Yearly need: 800, two for each linear axis. The part hides the clamp of a sealing band and must come off by hand with a small blade, without loosening a screw.

It sits in a recess in an aluminium end block: 25 mm wide, 25 long, 7.8 deep, open outward and at both ends, though on one of the two blocks a plate closes the outer end. Each side wall has a catch groove at mid-length, 0.7 mm deep and about 7 mm long at the wall, reaching from the floor to 1.5 mm above it. The band, 12 × 0.15 mm, enters along the floor at one end. The clamp is 21 mm across and 8 along, with its middle 6.5 mm from the recess's middle, toward that end; its screw heads reach 4.8 mm above the floor. Fitters should not have to think about which way round it goes.

Snap arms, thin walls and 800 pieces a year justify a mould, and acetal springs well enough for the arms. The cover is a box of 24.8 × 24.8 mm with 1.2 mm walls and a 1.5 mm roof, flush with the block.

Two slits free an arm 5 mm wide in each side. Its barb stands 0.4 mm behind the recess's wall. Going in, the arm strains by about 1.5 × 1.2 × 0.4 / 5.5² = 2.4 %. The barb's back slopes at 45°, so it lets go when the cover is prised.

Where no plate closes it, the recess is open at both ends, and the shallow ends of the catch grooves alone would hold the cover only weakly. A rib under the roof reaches down beside the clamp, which then lies between rib and end wall with 0.7 mm of play each way. A second rib mirrors it, so the cover fits either way round. For the same reason both end walls have a mouth 1 mm high, for the band and the blade.

The part in build123d (millimetres):

```python
"""Clamp cover. The blue cover over the band's clamp; its rim lies on z = 0, and it fits either way round."""

import math
from build123d import *

SIZE = 45
HALF = SIZE / 2
RECESS_W, RECESS_DEPTH = 12.6, 0.3
BAND_X = HALF - RECESS_DEPTH
DRAFT = 1
BLOCK_L = 25
BLOCK_OUT = 30
BLOCK_RECESS_W = 25
CLAMP_Y = -6
CLAMP_W = 8
COVER_WALL, COVER_TOP, COVER_PLAY = 1.2, 1.5, 0.1
COVER_MOUTH = 1  # in both end walls: lets the band in, and a blade to prise the cover off
RIB_L, RIB_T, RIB_FOOT, RIB_GAP = 10, 0.9, 1.5, 0.7  # the clamp lies between one of the cover's ribs and an end wall
ARM_W, ARM_SLIT, BARB_OUT, BARB_CREST, BARB_LAND = 5, 1.5, 0.5, 0.8, 0.2  # the cover's two snap arms
COVER_H = BLOCK_OUT - BAND_X
COVER_W, COVER_L = BLOCK_RECESS_W - 2 * COVER_PLAY, BLOCK_L - 2 * COVER_PLAY


def cover_outside():
    with BuildPart() as outside:
        with BuildSketch():
            RectangleRounded(COVER_W, COVER_L, 0.5)
        extrude(amount=BARB_CREST)
        extrude(outside.faces().sort_by(Axis.Z)[-1], amount=COVER_H - BARB_CREST, taper=DRAFT / 2)
        root, tip, top = COVER_W / 2 - 0.1, COVER_W / 2 + BARB_OUT, BARB_CREST + BARB_LAND
        with BuildSketch(Plane.XZ):  # barbs: a lead-in, and a back of 45 degrees that lets go when the cover is prised
            Polygon((root, 0), (tip, BARB_CREST), (tip, top), (root, top + tip - root), align=None)
            mirror(about=Plane.YZ)
        extrude(amount=ARM_W / 2, both=True)
    return outside.part


roof, rib = COVER_H - COVER_TOP, BLOCK_L / 2 + CLAMP_Y - CLAMP_W / 2 - RIB_GAP - RIB_T / 2
with BuildPart() as cover:
    add(cover_outside())
    with BuildSketch():
        RectangleRounded(COVER_W - 2 * COVER_WALL, COVER_L - 2 * COVER_WALL, 0.8)
    extrude(amount=roof, taper=DRAFT / 2, mode=Mode.SUBTRACT)
    with BuildSketch(Plane.XY.offset(roof)):
        with Locations((0, -rib), (0, rib)):
            RectangleRounded(RIB_L, RIB_T, 0.3)
    extrude(amount=RIB_FOOT - roof, taper=DRAFT / 2)
    fillet(cover.faces().filter_by(Axis.Z).sort_by(Axis.Z)[-2].edges(), 0.4)
    with BuildSketch(Plane.YZ.offset(COVER_W / 2 - COVER_WALL)) as slits:  # they free the arms
        lean = roof * math.tan(math.radians(DRAFT))
        Polygon((ARM_W / 2, 0), (ARM_W / 2 + ARM_SLIT, 0), (ARM_W / 2 + ARM_SLIT - lean, roof), (ARM_W / 2 + lean, roof), align=None)
        fillet(slits.vertices().group_by(Axis.Y)[-1], 0.5)
        mirror(about=Plane.YZ)
    cut = extrude(slits.sketch, amount=2 * COVER_WALL, both=True, mode=Mode.SUBTRACT)
    mirror(cut, about=Plane.YZ, mode=Mode.SUBTRACT)
    with BuildSketch(Plane.XZ):
        RectangleRounded(RECESS_W, 2 * COVER_MOUTH, 0.4)
    extrude(amount=COVER_L, both=True, mode=Mode.SUBTRACT)

result = cover.part
```
